This part insulates the copper in one stator slot from the steel core. Measure radii from the shaft's axis. The slot is 3.0 mm wide at radius 39.8 and widens evenly to 4.4 at radius 50.6, where a round bottom of 2.2 mm radius closes it at 53.0. The core is 21 mm long.

After winding, a wedge 0.5 mm thick slides in lengthwise at the slot's narrow end, against the tooth tips at 39.8, and must close the liner's opening.

The slot takes 20.8 mm² of bare copper in round wire, which should fill no more than half of the lined space. The wire must not touch the core's sharp end edges. Insulation is tested at 500 V, the winding may reach 165 °C, and varnish will soak everything. We use 1,440,000 a year.

Space decides the thickness. With a 0.2 mm wall, the lined slot has about 42 mm² left, so 20.8 mm² of copper fills half of it. A 0.4 mm wall would take another 5 mm² and push the fill to about 57%.

Aramid paper stands 165 °C and takes varnish. At this volume it is cut flat on a steel-rule die and folded hot over a round form, to a U that follows the slot's flanks and bottom.

The U is open toward the bore so that wire can be laid in. Its edges stop at radius 40.3 mm, just where the wedge's outer face will lie, so wedge and liner close the slot together.

The liner is 23 mm long and stands 1 mm out of the core at each end. This cuff keeps the wire off the sheets' edges where it turns.

The model, in OpenSCAD:

```openscad
// Slot liner.

$fn = 96;

CORE_LENGTH = 21;
SLOTS = 48;
TOOTH_WIDTH = 2.2;
SLOT_TOP_R = 39.8;  // at the tooth tips, where the wedge rests
SLOT_FLOOR_R = 53;
LINER_T = 0.2;
LINER_CUFF = 1;
WEDGE_T = 0.5;

function polar(radius, angle) = radius * [cos(angle), sin(angle)];

// A round-bottomed slot along x between parallel-sided teeth, from radius start outward, less an inset on its walls.
module slot(start, inset = 0) {
    half = 180 / SLOTS;
    centre = (SLOT_FLOOR_R + TOOTH_WIDTH / 2) / (1 + sin(half));
    radius = SLOT_FLOOR_R - centre - inset;
    d = polar(radius, 90 + half);
    mouth = d.y - (centre + d.x - start) * tan(half);
    steps = $fn / 2;
    polygon([
        [start, mouth],
        [start, -mouth],
        for (i = [0 : steps])
            [centre, 0] + polar(radius, (90 + half) * (2 * i / steps - 1))
    ]);
}

translate([0, 0, -LINER_CUFF])
    linear_extrude(height = CORE_LENGTH + 2 * LINER_CUFF)
        difference() {
            slot(SLOT_TOP_R + WEDGE_T);
            slot(SLOT_TOP_R, LINER_T);
        }
```
